- Covers the belt drive and circuit board on the side of a robot's shoulder, and brings in two cables.
- Datum: the shoulder's axis on the mounting face; y up, z outward.
- Mounting face: a 78 mm round head on a column 48 mm wide, down to y -82.5. M3 threads at (±18.5, -77.5) and (±24.4, 24.4).
- Foam gasket: 1.5 mm thick, to be squeezed to 1 mm.
- Belt and pulleys: up to 17.1 mm radius round the axis, a smaller pulley at y -56.3, all below z 9.
- Board: 49 mm across, at z 12, with leads looping 16 mm above it.
- Cables: 6.6 mm, in glands of M12 × 1.5 with a 7 mm stud. One leaves outward at (4, 2), the other radially at 215°.
- Jets of water, knocks; 100 robots a year, one each.

The low belt and the tall board want different heights. A flat roof 13 mm above the mounting face covers the belt, and a tapered crown rises to 36 mm over the board, with 32 mm inside for its leads. Printing in PA12 gives this shape, with 2 mm walls and 4 mm at the crown's top, without a mould.

The rim follows the shoulder's outline. At each screw a foot stands 1 mm below it and lands on the metal, which stops the gasket's squeeze at 1 mm as long as the screws are tightened to no more than 0.2 N m. That puts about 330 N on a foot's 12 mm² of nylon, or 27 MPa; the 1.2 N m usual for M3 would crush it with 160 MPa.

Glands are tightened hard, and threads in nylon would suffer. Each gets a 21 mm boss with a pocket 15.1 mm across and 5 mm deep for a glued brass insert. The screw heads sit just above the flat roof, and the upper two have wells cut into the crown for the key.

The screw holes end inside the gasket's line, and neither bare heads nor the feet would keep jets of water from the board. So each head gets a bonded seal of 3.3 × 6 × 1 mm, which fits the 6.5 mm wells; an M3 × 20 screw then still has 5 mm of thread in the metal.

The model, in CadQuery:

```python
"""Belt cover. The origin lies on the shoulder's axis, 65 mm behind the mounting face; y is up, z outward."""

from math import cos, hypot, radians, sin, sqrt
import cadquery as cq

COVER_GAP = 1
TURRET_Z = 205
SHOULDER_Z = 297
YOKE_T = 9
COLUMN_HALF = 24
COLUMN_L = SHOULDER_Z - TURRET_Z - YOKE_T
GLUE_GAP = 0.1
INPUT_PLATE_Z = 65
BELT_COVER_Z = (78, 101)
BELT_COVER_SCREWS = [(x * side, y) for x, y in ((18.5, -77.5), (24.4, 24.4)) for side in (-1, 1)]
SCREW_CLEARANCE = 3.4  # M3
CASE = 70 + 8
GLAND_THREAD = 12
GLAND_INSERT, GLAND_BOSS = (GLAND_THREAD, 15, 5), 21

(flat, crown), rim = BELT_COVER_Z, INPUT_PLATE_Z + COVER_GAP


def polar(r, angle):
    return r * cos(radians(angle)), r * sin(radians(angle))


BELT_COVER_GLANDS = {
    "in": cq.Plane(origin=(4, 2, BELT_COVER_Z[1] + 2), xDir=(1, 0, 0), normal=(0, 0, 1)),
    "out": cq.Plane(origin=(*polar(35, 215), BELT_COVER_Z[1] - 11), xDir=(0, 0, 1), normal=(*polar(1, 215), 0)),
}


def shoulder(inset, length):
    """The round head on its column, from the rim up."""
    r, x, blend = CASE / 2 - inset, COLUMN_HALF - inset, 20 + inset
    bottom = inset - length
    y = -sqrt((r + blend) ** 2 - (x + blend) ** 2)  # of the blend's centre
    touch_x, touch_y = (x + blend) * r / (r + blend), y * r / (r + blend)
    return (
        cq.Workplane("XY", origin=(0, 0, rim))
        .moveTo(x, bottom)
        .lineTo(x, y)
        .tangentArcPoint((touch_x, touch_y), relative=False)
        .threePointArc((0, r), (-touch_x, touch_y))
        .tangentArcPoint((-x, y), relative=False)
        .lineTo(-x, bottom)
        .close()
        .extrude(flat - inset - rim)
        .edges("|Z and <Y")
        .fillet(1)
    )


def dome(inset):
    """The conical crown, its upper corner broken by 3 mm along both sides."""
    foot, top = flat - 3, crown - 2 * inset
    r0, r1 = 33 - inset, 26 - inset
    slant = hypot(r0 - r1, top - foot)
    return (
        cq.Workplane("XZ")
        .polyline([
            (0, foot),
            (r0, foot),
            (r1 + 3 * (r0 - r1) / slant, top - 3 * (top - foot) / slant),
            (r1 - 3, top),
            (0, top),
        ])
        .close()
        .revolve(360, (0, 0, 0), (0, 1, 0))
    )


def rod(d, z0, z1):
    return (
        cq.Workplane("XY", origin=(0, 0, z0))
        .pushPoints(BELT_COVER_SCREWS)
        .circle(d / 2)
        .extrude(z1 - z0)
    )


cover = shoulder(0, COLUMN_L - 0.5).faces(">Z").edges().chamfer(0.8)
for gland in BELT_COVER_GLANDS.values():
    cover = cover.union(cq.Workplane(gland).circle(GLAND_BOSS / 2).extrude(-14))
cover = cover.union(dome(0)).cut(shoulder(2, COLUMN_L - 0.5)).cut(dome(2))

cover = cover.union(rod(7.5, rim, flat + 1))
cover = cover.union(rod(5.2, INPUT_PLATE_Z, rim))  # feet that set the gasket's squeeze
cover = cover.cut(rod(6.5, flat + 1, crown))  # a bonded seal, 6 across, lies under each head
cover = cover.cut(rod(SCREW_CLEARANCE, INPUT_PLATE_Z, flat + 1))

for gland in BELT_COVER_GLANDS.values():
    cover = cover.cut(cq.Workplane(gland).circle((GLAND_THREAD + 0.3) / 2).extrude(-13))
    cover = cover.cut(cq.Workplane(gland).circle((GLAND_INSERT[1] + GLUE_GAP) / 2).extrude(-GLAND_INSERT[2]))

result = cover
```
